Input pinion for the turning axis of a robot arm, carried on a servo motor that hangs shaft-down. Depths are measured from the motor's flange face.

- Motor shaft: 32 mm, 58 mm long, 10 mm key from 11 to 39 mm, M12 thread in its end. The motor's spigot reaches down to 3.5 mm.
- Shaft seal with a 50 mm bore, from 5 to 13 mm.
- Needle bearing for a 45 mm journal, from 70 to 86 mm.
- Mating gear: 98 teeth, module 2, 20° pressure angle, from 117 to 137 mm, at 118 mm centre distance.
- Ratio 4.9. Motor torque 30 N m at peak, reversing; 3,000 rpm.
- Grease below the seal, dry motor above it.
- A fitter must be able to pull the motor without opening the gearbox.
- Yearly need: 400.

The ratio asks for 20 teeth, 44 mm over the tips. That is just under the 45 mm journal, so the pinion draws out through the needle bearing with the motor.

The body steps down from 50 mm at the seal to 45 mm at the needles and 30 mm before the teeth. The 30 mm neck lies below the 35 mm tooth root, which lets the hob run out. The tooth force is 30 / 0.020 = 1,500 N. The needle bearing stands 49 mm from the middle of the teeth and takes most of this load off the motor's bearings.

The motor end has a 32 mm bore with a keyway. Behind it a 16 mm web takes an M12 screw, reached through a 20 mm hole from the tooth end. Grease can enter that hole, so a copper sealing washer goes under the screw's head to keep the motor dry.

The keyway stops 36 mm down a 54 mm bore, where the slotting tool would have no run-out. So the bore has a turned groove at the keyway's end, 41 mm across and 5 mm wide. It clears the keyway's corners, which lie 39.9 mm across, and leaves 4.5 mm of wall.

Teeth and needle track both need a hard skin, so I use 16MnCr5: turned, slotted, hobbed and case-hardened, then ground in the bore and on both tracks.

CAD program (build123d, mm):

```python
"""Pinion of the turning axis, J1. z = 0 is its motor end, 4 mm below the motor's flange face; the teeth lie toward -z."""

import math
from collections import namedtuple
from build123d import *
from build123d import draft as taper

DOWN = (0, 0, -1)
HERE, CENTRE = Location(), ((0, 0),)
Round = namedtuple("Round", "x y r")  # a boss that an outline runs round
Turned = namedtuple("Turned", "outside inside rounds mouth", defaults=[(), (0, 0), 0])  # (diameter, length) steps down from z = 0; radii on the first step and the bore
Ring = namedtuple("Ring", "bore d width")
Screws = namedtuple("Screws", "m length spots stack sink washer fine", defaults=[0, Ring(0, 0, 0), 0])  # stack: from the outer face to the tapped one; fine: a pitch
Motor = namedtuple("Motor", "frame notch body cap_d cap spigot_d spigot shaft_d shaft key sockets screws")
Reducer = namedtuple("Reducer", "case_d carrier_d input_d start length lobes flange_d case_screws carrier_screws")


def polar(r, degrees):
    return r * math.cos(math.radians(degrees)), r * math.sin(math.radians(degrees))


def circle(d, count, start=0):
    return tuple(polar(d / 2, start + k * 360 / count) for k in range(count))


def grid(across, along):
    return tuple((x * across / 2, y * along / 2) for x, y in ((1, 1), (-1, 1), (-1, -1), (1, -1)))


CLEARANCE = {3: 3.4, 4: 4.5, 5: 5.5, 6: 6.6, 8: 9, 10: 11, 12: 13.5}
COUNTERBORE = {3: 6, 4: 8, 5: 10, 6: 11, 8: 15, 10: 18, 12: 20}
KEY_RISE = {5: 2, 10: 3}  # a parallel key above its shaft, by width
LEAD = 0.5
LARGEST_DRILLED = 20
HK4516 = Ring(45, 52, 16)
INPUT_SEAL = Ring(50, 65, 8)
SEALING_RING = Ring(12.2, 18, 1.5)
MOTOR_SCREWS = Screws(10, 30, circle(165, 4, 45), 16)  # IEC 60072 flange FF165, shaft 32 x 58
MAIN_MOTOR = Motor(140, 24, 255, 100, 44, 130, 3.5, 32, 58, 10, ((185, 70, 102, 28), (274, 50, 94, 24)), MOTOR_SCREWS)
DRAIN_ANGLE = 130
J1 = Reducer(290, 200, 100, 9, 84, 21, 0, Screws(12, 60, circle(262, 12, 15), 75, 36), Screws(12, 35, circle(160, 12, 15 - DRAIN_ANGLE), 18, 2))
CARRIER_Z = 137
HUB_GAP = 4
HUB_LENGTH = 64
STEM_D = 30
KEYWAY_LENGTH = 36
KEYWAY_GROOVE = Ring(MAIN_MOTOR.shaft_d, 41, 5)  # at the keyway's end, where the slotting tool runs out
KEY_PLAY = 0.3
MODULE = 2
PINION_TEETH = 20
FACE_WIDTH = 20
BACKLASH = 0.08
CASE_TOP = CARRIER_Z + J1.length
GEAR_FLOOR = CASE_TOP + 6  # the housing's floor, 2 mm below the pinion
GEAR_Z = GEAR_FLOOR + 2
J1_MOTOR_Z = 366
SHAFT_WEB = 16
SHAFT_SCREW = Screws(12, 35, CENTRE, SHAFT_WEB + SEALING_RING.width)


def tangent(a, b):
    """The straight from circle a to circle b; a positive radius lies to its left."""
    heading = math.atan2(b.y - a.y, b.x - a.x) - math.asin((b.r - a.r) / math.dist(a[:2], b[:2]))
    out = Vector(math.sin(heading), -math.cos(heading))
    return Vector(a.x, a.y) + out * a.r, Vector(b.x, b.y) + out * b.r, out


def turns(corners, inset=0):
    """Start, end, heading and radius of each arc of an outline."""
    marks = [c if isinstance(c, Round) else Round(c[0], c[1], 0) for c in corners]
    sides = [tangent(a, b) for a, b in zip(marks, marks[1:] + marks[:1])]
    arcs = []
    for corner, (_, _, before), (_, _, after) in zip(corners, sides[-1:] + sides, sides):
        centre, radius = Vector(*corner[:2]), corner[2] if len(corner) > 2 else inset
        if not isinstance(corner, Round):
            radius = math.copysign(radius, before.cross(after).Z) if len(corner) > 2 else inset
            centre -= (before + after) * (radius / (1 + before.dot(after)))
        arcs.append((centre + before * (radius - inset), centre + after * (radius - inset), Vector(-before.Y, before.X), radius - inset))
    return arcs


def outline(corners, inset=0):
    """A sketch round bosses and through corners (x, y, radius), anticlockwise."""
    arcs = turns(corners, inset)
    with BuildSketch(mode=Mode.PRIVATE) as sketch:
        with BuildLine():
            for (start, end, heading, _), (onward, *_) in zip(arcs, arcs[1:] + arcs[:1]):
                if (end - start).length > 1e-6:
                    TangentArc(start, end, tangent=heading)
                Line(end, onward)
        make_face()
    return sketch.sketch


def prism(plane, corners, start, end, draft=0, edge=0, both=False, inset=0, mode=Mode.ADD):
    """An outline drawn out from start to end along the plane's normal; edge rounds the far end, or both."""
    face = (plane.offset(start) * outline(corners, inset)).face()
    way = plane.z_dir * math.copysign(1, end - start)
    with BuildPart(mode=Mode.PRIVATE) as drawn:
        extrude(face, abs(end - start), way)
        if draft:
            taper([f for f in drawn.faces() if abs(f.normal_at().dot(way)) < 0.5], Plane(face.center(), z_dir=way), draft)
        if edge:
            fillet([e for f in drawn.faces() if (abs if both else float)(f.normal_at().dot(way)) > 0.999 for e in f.edges()], edge)
    add(drawn.part, mode=mode)


def spun(points, place=HERE, mode=Mode.ADD):
    """A section (radius, z, corner radius) revolved about the place's z."""
    add(place * revolve(Plane.XZ * outline(points), Axis.Z, mode=Mode.PRIVATE), mode=mode)


def wall(steps, inside=False, rounds=(0, 0)):
    """The (radius, z) points down one wall of a turned piece, with a lead-in on every outer corner; rounds are radii at the first step's top and foot."""
    points, z, way = [], 0, -1 if inside else 1
    for k, (d, length) in enumerate(steps):
        rise = [way * (d - steps[n][0]) / 2 if 0 <= n < len(steps) else math.inf for n in (k - 1, k + 1)]
        top, foot = (LEAD if step > 1.5 * LEAD and not (inside and d <= LARGEST_DRILLED) else 0 for step in rise)
        points += [(d / 2, z, rounds[0])] if rounds[0] else [(d / 2 - way * top, z), (d / 2, z - top)]
        z -= length
        points += [(d / 2, z, rounds[1])] if rounds[1] else [(d / 2, z + foot), (d / 2 - way * foot, z)]
        rounds = (0, 0)
    return list(dict.fromkeys(points))


def height(shape, steps=None):
    """The length of a turned piece, or of its first steps."""
    return sum(length for _, length in shape.outside[:steps])


def turn(shape):
    spun((wall(shape.inside, True, (shape.mouth,) * 2) or [(0, 0), (0, -height(shape))]) + wall(shape.outside, rounds=shape.rounds)[::-1])


def teeth(count):
    """An involute spur gear of 20 degrees, with a tooth on +x."""
    pitch, pressure = MODULE * count / 2, math.radians(20)
    base, root, tip = pitch * math.cos(pressure), pitch - 1.25 * MODULE, pitch + MODULE + 0.2

    def half(r):
        roll = math.acos(min(base / r, 1))
        return math.degrees((math.pi * MODULE / 2 - BACKLASH) / (2 * pitch) + math.tan(pressure) - pressure - math.tan(roll) + roll)

    radii = [max(base, root) + (tip - max(base, root)) * k / 2 for k in range(3)]
    with BuildSketch(mode=Mode.PRIVATE) as sketch:
        with BuildLine():
            for middle in (k * 360 / count for k in range(count)):
                for side in (-1, 1):
                    ThreePointArc(*(polar(r, middle + side * half(r)) for r in radii))
                    if base > root:
                        Line(polar(root, middle + side * half(base)), polar(base, middle + side * half(base)))
                Line(polar(tip, middle - half(tip)), polar(tip, middle + half(tip)))
                Line(polar(root, middle + half(root)), polar(root, middle + 360 / count - half(root)))
        make_face()
    return sketch.sketch


def key_reach(motor):
    return motor.shaft_d / 2 + KEY_RISE[motor.key]


def keyway(motor, top, bottom, play=KEY_PLAY, mode=Mode.SUBTRACT):
    """A parallel key to DIN 6885 on +x, or its way."""
    reach = key_reach(motor) + play
    prism(Plane.XY, [(reach / 2 + x, y) for x, y in grid(reach, motor.key)], top, bottom, mode=mode)


def input_shaft(length, tip_d, *journals):
    socket, stem = MAIN_MOTOR.shaft - HUB_GAP, length - HUB_LENGTH - FACE_WIDTH - sum(size for _, size in journals)
    return Turned(((INPUT_SEAL.bore, HUB_LENGTH), *journals, (STEM_D, stem), (tip_d, FACE_WIDTH)),
                  ((MAIN_MOTOR.shaft_d, KEYWAY_LENGTH), (KEYWAY_GROOVE.d, KEYWAY_GROOVE.width), (MAIN_MOTOR.shaft_d, socket - KEYWAY_LENGTH - KEYWAY_GROOVE.width),
                   (CLEARANCE[SHAFT_SCREW.m], SHAFT_WEB), (COUNTERBORE[SHAFT_SCREW.m], length - socket - SHAFT_WEB)))


PINION = input_shaft(J1_MOTOR_Z - HUB_GAP - GEAR_Z, MODULE * (PINION_TEETH + 2), (HK4516.bore, HK4516.width + 4))


def cut_teeth(count, top):
    with BuildSketch(mode=Mode.PRIVATE) as gaps:
        Circle(MODULE * (count / 2 + 2))
        add(teeth(count), mode=Mode.SUBTRACT)
    extrude(Pos(0, 0, top) * gaps.sketch, FACE_WIDTH, DOWN, mode=Mode.SUBTRACT)


with BuildPart() as pinion:
    turn(PINION)
    keyway(MAIN_MOTOR, 0, -KEYWAY_LENGTH - KEYWAY_GROOVE.width / 2)  # it opens into the groove
    cut_teeth(PINION_TEETH, -height(PINION, 3))

result = pinion.part
```
